We need the top half of a table-top controller case with 12 V electrics inside; 400 a year. Datum: table under the case's middle, z up, y lengthwise.

- Tub: meets the lid at z = 60, outline 109 x 172 mm, corners R5. Sides lean in 1° from there. Its posts at (±40, ±74) have sockets 6.3 mm wide with floors at z = 58.5. Thread-forming 2.9 mm screws come up through them to z = 69.
- Two side panels, 2 mm thick, 126 mm long, outer faces at x = ±51, top edges at z = 73.6. Hold them upright. Leave them open over 120 mm at the parting and up to z = 72.
- Rubber bumpers grip both ends. They need the top at z = 76.5, its edges R3.5, and at y = ±66 a groove 20 mm long, 0.7 mm deep, R1.5.
- The pump reaches z = 70.5 within x = 9 to 35, y = 34 to 62.

A person may lean on the top with 100 N.

The lid holds panels, screws and bumpers in place and carries a leaning hand. One moulding in flame-retardant ABS does all of it, with 2.5 mm walls. The side windows run down to the parting, so the core shuts them off and the mould needs no slides.

The windows leave little side wall, so the load runs lengthwise to the corner bosses. Four rails, 8 mm deep and 1.4 mm thick, stiffen the top. They stand at x = ±40 and ±45, beside the pump, which rises above their lower edges. With 100 N in the middle of 148 mm the bending moment is 3.7 N m and the stress about 22 MPa; ABS yields near 40.

Four 6 mm bosses enter the tub's sockets and locate the lid. Their pilot holes taper from 2.4 to 2.1 mm and stop 2 mm below the outer face. Notched ribs hold each panel with 0.15 mm play to each side and 0.4 mm above.

The model, in FreeCAD:

```python
"""Lid."""

import math
import FreeCAD as App
import Part
from FreeCAD import Vector

BUMPER_W = 116
BUMPER_H = 80
BUMPER_T = 3.5
CATCH_Y, CATCH_L, CATCH_R, CATCH_H = 66, 20, 1.5, 0.7  # beads in a bumper, grooves in the case
CASE_W, CASE_L = BUMPER_W - 2 * BUMPER_T, 172
CASE_Z1, PARTING = BUMPER_H - BUMPER_T, 60  # the parting lies under the bumpers
CASE_EDGE_R, CASE_CORNER_R = 3.5, 5
WALL, RIB_T = 2.5, 1.4
DRAFT = 1  # the sides lean in from the parting
WINDOW_L, WINDOW_Z = 120, (16, 72)
PANEL_X, PANEL_T, PANEL_L, PANEL_Z = 51, 2, 126, (13, 73.6)
PANEL_PLAY, PANEL_LIFT = 0.15, 0.4  # to each side in its notches, and under the lid
SEAT_RIBS_Y, SEAT_RIB_X, SEAT_RIB_H = (-50, -16, 16, 50), 43, 4
POST_X, POST_Y, RAIL_H, OUTER_RAIL_X = 40, 74, 8, 45
POSTS = [(x, y) for x in (-POST_X, POST_X) for y in (-POST_Y, POST_Y)]
SOCKET_DEPTH = 1.5
TAPPING_PILOT = 2.3
BOSS_D = 6


def rounded_rectangle(width, length, radius, z):
    """A centred wire at height z."""
    x, y = width / 2 - radius, length / 2 - radius
    arcs = [
        Part.makeCircle(radius, Vector(cx, cy, z), Vector(0, 0, 1), 90 * i, 90 * i + 90)
        for i, (cx, cy) in enumerate(((x, y), (-x, y), (-x, -y), (x, -y)))
    ]
    edges = []
    for i, arc in enumerate(arcs):
        edges.append(Part.makeLine(arcs[i - 1].Vertexes[-1].Point, arc.Vertexes[0].Point))
        edges.append(arc)
    return Part.Wire(edges)


def drafted_bar(x, y, z, width, length, height):
    """An upright bar centred on x, y that widens from z upwards."""
    wires = []
    for h in (0, height):
        grow = h * math.tan(math.radians(DRAFT / 2))
        dx, dy = width / 2 + grow, length / 2 + grow
        wires.append(Part.makePolygon([
            Vector(x - dx, y - dy, z + h),
            Vector(x + dx, y - dy, z + h),
            Vector(x + dx, y + dy, z + h),
            Vector(x - dx, y + dy, z + h),
            Vector(x - dx, y - dy, z + h),
        ]))
    return Part.makeLoft(wires, True, True)


def case_form(inset=0.0):
    """The case above the parting as one solid, smaller by inset; all sides lean in from the parting."""
    high = CASE_Z1 - inset
    lean = (high - PARTING) * math.tan(math.radians(DRAFT))
    width, length, corner = CASE_W - 2 * inset, CASE_L - 2 * inset, CASE_CORNER_R - inset
    form = Part.makeLoft([
        rounded_rectangle(width, length, corner, PARTING),
        rounded_rectangle(width - 2 * lean, length - 2 * lean, corner - lean, high),
    ], True, True)
    top_edges = [e for e in form.Edges if e.CenterOfMass.z > high - 0.01]
    return form.makeFillet(CASE_EDGE_R - inset, top_edges)


def catch(y, z, way_in):
    """A bead across the case's top or bottom at y: the bumper has it, the case its groove."""
    start = Vector(-CATCH_L / 2, y, z + way_in * (CATCH_H - CATCH_R))
    return Part.makeCylinder(CATCH_R, CATCH_L, start, Vector(1, 0, 0))


def case_outside():
    """What the cavity forms of the lid."""
    return case_form().cut([catch(y, CASE_Z1, -1) for y in (CATCH_Y, -CATCH_Y)])


def panel_seats(start, reach):
    """Ribs from height start, notched for the panels, with a stop at each of their ends."""
    stop_y = PANEL_L / 2 + PANEL_PLAY + RIB_T / 2 + 0.2
    ribs, gaps = [], []
    for side in (1, -1):
        for y in (*SEAT_RIBS_Y, stop_y, -stop_y):
            ribs.append(drafted_bar(side * (SEAT_RIB_X + CASE_W / 2) / 2, y, start, CASE_W / 2 - SEAT_RIB_X, RIB_T, reach))
        notch_w, notch_l = PANEL_T + 2 * PANEL_PLAY, PANEL_L + 2 * PANEL_PLAY
        gaps.append(Part.makeBox(
            notch_w, notch_l, PANEL_Z[1] - PANEL_Z[0] + PANEL_LIFT,
            Vector(side * (PANEL_X - PANEL_T / 2) - notch_w / 2, -notch_l / 2, PANEL_Z[0]),
        ))
        gaps.append(Part.makeBox(
            10, WINDOW_L, WINDOW_Z[1] - WINDOW_Z[0],
            Vector(side * (PANEL_X + 5) - 5, -WINDOW_L / 2, WINDOW_Z[0]),
        ))
    return Part.makeCompound(ribs).cut(gaps).common(case_form(WALL / 2))


def windows():
    lean = math.tan(math.radians(DRAFT))
    low, high = (WINDOW_L / 2 - lean * abs(z - PARTING) for z in WINDOW_Z)
    half = [(low, WINDOW_Z[0]), (WINDOW_L / 2, PARTING), (high, WINDOW_Z[1])]
    outline = half + [(-y, z) for y, z in reversed(half)]
    points = [Vector(-CASE_W, y, z) for y, z in outline + outline[:1]]
    return Part.Face(Part.makePolygon(points)).extrude(Vector(2 * CASE_W, 0, 0))


ceiling, foot = CASE_Z1 - WALL, PARTING - SOCKET_DEPTH
lid = case_outside().cut(case_form(WALL)).cut(windows())
lid = lid.fuse(panel_seats(PANEL_Z[1] - SEAT_RIB_H, 2 * SEAT_RIB_H)).removeSplitter()

# rails from boss to boss and along the panels, for a hand that leans on the lid
rails = [
    drafted_bar(side * x, 0, ceiling - RAIL_H, RIB_T, length, RAIL_H + 0.5)
    for x, length in ((POST_X, 2 * POST_Y), (OUTER_RAIL_X, PANEL_L + 2))
    for side in (-1, 1)
]
lid = lid.fuse(rails).removeSplitter()

# bosses that enter the posts and locate the lid
boss_top_r = BOSS_D / 2 + (ceiling - foot) * math.tan(math.radians(DRAFT / 2))
bosses = [Part.makeCone(BOSS_D / 2, boss_top_r, ceiling - foot, Vector(x, y, foot)) for x, y in POSTS]
lid = lid.fuse(bosses).removeSplitter()
pilots = [
    Part.makeCone(TAPPING_PILOT / 2 + 0.05, TAPPING_PILOT / 2 - 0.1, ceiling - foot + 0.5, Vector(x, y, foot))
    for x, y in POSTS
]
lid = lid.cut(pilots).removeSplitter()

result = lid
Part.show(result)
```
